A drone pilot steers by a small camera in the nose, held between two upright side pieces. Design that side piece. The datum is the camera's pivot, midway between two horizontal frame plates.
- The frame plates' inner faces are 20 mm above and below the pivot. They are 3 and 4 mm thick, and nothing may stand out beyond them.
- Both plates have slots for it, 1.8 mm wide and 5.8 mm long, centred 9.5 mm behind and 2 mm ahead of the pivot.
- The camera is 19 mm wide, weighs 8 g and has two M2 threads a side: at the pivot and 5.5 mm behind it. Its body reaches 6 mm ahead, its lens 19 mm.
- It must tilt up by 0 to 30 degrees, set by hand, and stay put.
- Used outdoors; 1,000 a year. The shop routs sheet, but not carbon.

An 8 g camera loads this piece very little, so the slots decide the thickness: 1.5 mm phenolic sheet, routed, leaves 0.15 mm of play a side.

Two tabs on each edge locate it, and the frame plates trap it without screws of its own. The tabs are 2.9 mm high and stay just inside the 3 mm plate. A round relief beside each tab lets the straight edge seat fully, where the cutter would otherwise leave a radius.

The pivot is a 2.2 mm hole. The second screw runs in an arc slot of 5.5 mm radius that spans 30 degrees, so the slot's ends are the stops. Tightening the screws holds the angle by friction, and 3.3 mm of sheet remains between hole and slot.

The front edge reaches 16 mm ahead of the pivot, past the camera's body, with its corners cut back. The lens still stands 3 mm proud.

The model, in FreeCAD:

```python
"""Camera cheek. The camera's pivot is its origin, +x points ahead and +y down, so the rear screw sinks as the lens tilts up; the ends of the arc slot are the stops of the tilt."""

import math
import FreeCAD as App
import Part
from FreeCAD import Vector

M2_CLEAR = 2.2
GAP = 40
TAB_L = 5.5
TAB_H = 2.9
TAB_RELIEF = 1.3
CHEEK_T, CHEEK_TABS, CHEEK_BACK, CHEEK_FRONT, CHEEK_NOSE, CHEEK_SLOPE = 1.5, (92.5, 104), 85.5, 110.5, 118, 7
CAMERA_Y = 102
CAMERA_SLOT_R = 5.5
CAMERA_TILT = 30


def polar(radius, angle):
    a = math.radians(angle)
    return Vector(radius * math.cos(a), radius * math.sin(a), 0)


def arc(a, b, c):
    return Part.Arc(a, b, c).toShape()


def rounded(plate, points, radius):
    """Round the upright edges of the plate that stand on the points."""
    corners = [Vector(x, y, 0) for x, y in points]
    edges = []
    for e in plate.Edges:
        c = e.CenterOfMass
        foot = Vector(c.x, c.y, 0)
        if e.BoundBox.ZLength > 0.1 and any(foot.distanceToPoint(p) < 1e-4 for p in corners):
            edges.append(e)
    return plate.makeFillet(radius, edges)


def tabbed(points, tabs, thickness):
    """An upright plate between the frame plates, with a tab at each place on both edges and a cutter relief beside it."""
    edges = []
    for (x1, y1), (x2, y2) in zip(points, points[1:] + points[:1]):
        here = Vector(x1, y1, 0)
        if y1 == y2:
            d = 1 if x2 > x1 else -1
            side = 1 if y1 > 0 else -1
            root, tip, deep = y1, y1 + side * TAB_H, y1 - side * TAB_RELIEF
            for u in sorted(tabs, reverse=d < 0):
                a, b = u - d * TAB_L / 2, u + d * TAB_L / 2
                r = d * TAB_RELIEF
                p = [
                    Vector(a - 2 * r, root, 0),
                    Vector(a, root, 0),
                    Vector(a, tip, 0),
                    Vector(b, tip, 0),
                    Vector(b, root, 0),
                    Vector(b + 2 * r, root, 0),
                ]
                edges += [
                    Part.makeLine(here, p[0]),
                    arc(p[0], Vector(a - r, deep, 0), p[1]),
                    Part.makeLine(p[1], p[2]),
                    Part.makeLine(p[2], p[3]),
                    Part.makeLine(p[3], p[4]),
                    arc(p[4], Vector(b + r, deep, 0), p[5]),
                ]
                here = p[5]
        edges.append(Part.makeLine(here, Vector(x2, y2, 0)))
    plate = Part.Face(Part.Wire(edges)).extrude(Vector(0, 0, thickness))
    return rounded(plate, points, 1)


def slot_arc(radius, start, end, width, thickness):
    inner, outer = radius - width / 2, radius + width / 2
    middle = (start + end) / 2
    wire = Part.Wire([
        arc(polar(outer, start), polar(outer, middle), polar(outer, end)),
        arc(polar(outer, end), polar(radius, end) + polar(width / 2, end + 90), polar(inner, end)),
        arc(polar(inner, end), polar(inner, middle), polar(inner, start)),
        arc(polar(inner, start), polar(radius, start) + polar(width / 2, start - 90), polar(outer, start)),
    ])
    slot = Part.Face(wire).extrude(Vector(0, 0, thickness + 2))
    return slot.translated(Vector(0, 0, -1))


edge = [(CHEEK_BACK, GAP / 2), (CHEEK_FRONT, GAP / 2), (CHEEK_NOSE, GAP / 2 - CHEEK_SLOPE)]
outline = [(y - CAMERA_Y, -z) for y, z in edge] + [(y - CAMERA_Y, z) for y, z in reversed(edge)]
cheek = tabbed(outline, [y - CAMERA_Y for y in CHEEK_TABS], CHEEK_T)
cheek = cheek.cut(slot_arc(CAMERA_SLOT_R, 180 - CAMERA_TILT, 180, M2_CLEAR, CHEEK_T))
cheek = cheek.cut(Part.makeCylinder(M2_CLEAR / 2, CHEEK_T + 2, Vector(0, 0, -1)))

result = cheek
Part.show(result)
```
